Floor hatch of a pool robot, removed by the owner to empty the filter bag; 20,000 yearly. Datum: hatch centre, plate underside; y rearward, z up.

- Hull pocket: 249.6 x 231.6, corners R39.8, ceiling z 4. The bag frame's flange, 244.8 x 226.8 x 1.4, lies between; above it the frame leaves 229.4 x 211.4 inside, up to z 22.
- Two hooks, 24 wide, at y 5 reach in to x ±120.9, tops at z -1.
- Two inlet flaps, 84 x 30 x 2.2, hinge at x ±51, y -73, z 18 on 3 mm pins and lie rearward. Keeper screws (2.9): 45 either side of each hinge's middle, 6.5 ahead, seats z 19.7.
- Three hoops of 2.5 mm wire stand at z 2.2: feet at x ±74, y -97 and 51 (two hoops), and x ±74, y 32 (one).

10 m³/h enters through the flaps. Lifted out, 115 N of water rests on the plate, held by the hooks alone.

The 115 N hangs on two hooks 240 mm apart, so the plate works as a beam from side to side. I mould it in PP, 2.2 mm thick, which stands pool water and scraping. Four cross ribs, 1.2 mm thick and about 20 high, carry the load. If they share it evenly, they see 115 × 240 / 8 / 4 = 860 N mm each, or 11 MPa. An upstand of the same height ties their ends together, and also guides the plate into the bag's frame with 0.3 mm to spare.

The rim leaves 0.4 mm to the pocket all round, and a step in it takes the frame's flange. Pads 1 mm thick, 50 mm long, meet the hooks.

Each inlet is a raised throat with a window of 78 × 22 mm. Forks beside it take the flap's pins from above. Together the windows pass 10 m³/h at 0.8 m/s.

The hoops press into sockets 2.42 mm wide, with a wider mouth to find them.

The model, in build123d:

```python
"""Bottom plate, in the robot's coordinates: the hatch's centre is at x 0, y 181 and the plate's underside at z 12. When the robot is lifted, 115 N of water stand on it until the drain has let them out; its ribs and upstand carry them to the latches."""

import math
from build123d import *

ADD = Mode.ADD
CUT = Mode.SUBTRACT
SIDES = (1, -1)  # left, right
DRAFT = 0.6
WALL = 2.2
HULL = [(126, -49, 364, 162, 7.5, 2.8), (111, -47, 362, 160, 7.5, 2.79), (96, -44, 360, 158, 7.5, 2.8), (81, -41, 358, 156, 7.5, 2.83),
        (66, -38, 355, 154, 7.5, 2.92), (52, -35, 352, 152, 7.5, 3.04), (40, -31, 348, 149, 7.5, 3.22), (30, -27, 344, 146, 7.5, 3.42),
        (22, -22, 339, 142, 7.5, 3.7), (15, -15, 332, 136, 7.5, 4.2), (12, -6, 323, 129, 7.5, 4.8)]
FLOOR_Z = HULL[-1][0]
SLOT_Y = 186
HATCH, HATCH_Y, HATCH_CORNER = (240, 222), 181, 35
PLATE_RIM = 4.4
PLATE_PAD = 1
PLATE_RIB = 20
PLATE_RIBS = (152, SLOT_Y, 213, 252)
FRAME_FLANGE = 1.4
FLAP = (84, 30)
FLAP_T = 2.2
KEEPER_SCREWS = [(s * 45, -6.5) for s in SIDES]
INLETS = [(s * 51, 108, 30) for s in SIDES]
HOOP_D = 2.5
HOOP_SPAN = 148
HOOP_Z = FLOOR_Z + WALL
HOOP_SOCKET = 14
HOOPS = [(74, 158, 90), (-74, 158, 90), (0, PLATE_RIBS[2], 0)]  # x, y, degrees
SMALL_PILOT = 2.3
SMALL_BOSS = 6.2


def tan(degrees):
    return math.tan(math.radians(degrees))


def face(points, plane=Plane.XY, radii=()):
    """A polygon on a plane, with a radius at each corner that has one."""
    corners = [plane.from_local_coords(p) for p in points]
    shape = Face(Wire.make_polygon(corners))
    for corner, r in zip(corners, radii):
        if r:
            shape = shape.fillet_2d(r, [shape.vertices().sort_by_distance(corner)[0]])
    return shape if shape.normal_at().dot(plane.z_dir) > 0 else -shape


def oblong(width, depth, r, at=(0, 0, 0)):
    corners = [(s * width / 2, t * depth / 2) for s, t in ((-1, -1), (1, -1), (1, 1), (-1, 1))]
    return face(corners, Plane(at), [r] * 4)


def post(d, root, tip, mode=ADD):
    """A drafted boss or pocket along z at the current locations: d across at its tip, wider at its root."""
    radii = (d / 2 + abs(tip - root) * tan(DRAFT), d / 2)
    with Locations((0, 0, (root + tip) / 2)):
        Cone(*(radii if root < tip else radii[::-1]), abs(tip - root), mode=mode)


def bore(d, a, b, mode=CUT):
    """A straight hole or rod along z at the current locations."""
    with Locations((0, 0, (a + b) / 2)):
        Cylinder(d / 2, abs(b - a), mode=mode)


def pilot(d, mouth, end, mode=CUT):
    """A cored hole for a tapping screw at the current locations: d across at its mouth."""
    post(d - 2 * abs(end - mouth) * tan(DRAFT), mouth, end, mode)


def rib(length, thick, root, tip, mode=ADD):
    """A drafted wall, long in x, at the current locations: its sizes hold at its tip."""
    more = 2 * abs(tip - root) * tan(DRAFT)
    ends = [oblong(length + more, thick + more, 0, (0, 0, root)), oblong(length, thick, 0, (0, 0, tip))]
    add(Solid.make_loft([f.outer_wire() for f in ends], ruled=True), mode=mode)


def hatch(out, z):
    return oblong(HATCH[0] + 2 * out, HATCH[1] + 2 * out, HATCH_CORNER + out, (0, HATCH_Y, z))


def flap_seat(depth):
    """The throat that a flap lies on, the forks of its pins and the bosses of its keeper, round its hinge."""
    width, length = FLAP[0] - 6, FLAP[1] - 8
    with BuildPart() as throat:
        extrude(oblong(width + 3.6, length + 3.6, 4, (0, length / 2 + 4.5, -FLAP_T / 2)), -depth + FLAP_T / 2, taper=-DRAFT)
        for side in SIDES:
            with Locations((side * (FLAP[0] / 2 + 2.4), 0)):
                rib(3.6, 7.4, -depth, 1.7)
        with Locations(*KEEPER_SCREWS):
            post(SMALL_BOSS, -depth, 1.7)
            pilot(SMALL_PILOT, 1.7, 1.7 - min(depth + 1, 14))
        extrude(face([(-1.75, 2), (-1.7, -1.7), (1.7, -1.7), (1.75, 2)], Plane.YZ, [0, 1.6, 1.6, 0]), FLAP[0], both=True, mode=CUT)
    return throat.part


def flap_window(depth):
    width, length = FLAP[0] - 6, FLAP[1] - 8
    with BuildPart() as window:
        extrude(oblong(width, length, 2.2, (0, length / 2 + 4.5, -FLAP_T / 2)), -depth, taper=-DRAFT)
    return window.part


def hoop_place(x, y, degrees):
    return Pos(x, y, HOOP_Z) * Rot(0, 0, degrees)


top = FLOOR_Z + WALL
sockets = [hoop_place(*hoop) * Pos(s * HOOP_SPAN / 2, 0) for hoop in HOOPS for s in SIDES]
with BuildPart() as upstand:
    extrude(hatch(-5.6, top - 0.5), PLATE_RIB, taper=DRAFT)
    extrude(hatch(-7.2, top + PLATE_RIB), -PLATE_RIB - 1, taper=DRAFT, mode=CUT)
with BuildPart() as plate:
    extrude(hatch(PLATE_RIM, FLOOR_Z), WALL + FRAME_FLANGE)
    extrude(hatch(3.1, top), FRAME_FLANGE, mode=CUT)
    for side in SIDES:
        extrude(oblong(13, 50, 3, (side * (HATCH[0] / 2 + PLATE_RIM - 6.5), SLOT_Y, FLOOR_Z)), -PLATE_PAD, taper=2)
    add(upstand.part)
    with Locations(*[(0, y) for y in PLATE_RIBS]):
        rib(HATCH[0] - 14, 1.2, top - 0.5, top + PLATE_RIB - 0.5)
    with Locations(*sockets):
        post(SMALL_BOSS - 0.4, -0.5, PLATE_RIB - 0.5)
        bore(HOOP_D - 0.08, 0, HOOP_SOCKET)
        post(HOOP_D + 0.3, PLATE_RIB, HOOP_SOCKET, CUT)
    with Locations(*INLETS):
        add(flap_seat(INLETS[0][2] - top + 0.5))
        add(flap_window(INLETS[0][2]), mode=CUT)

result = plate.part
```
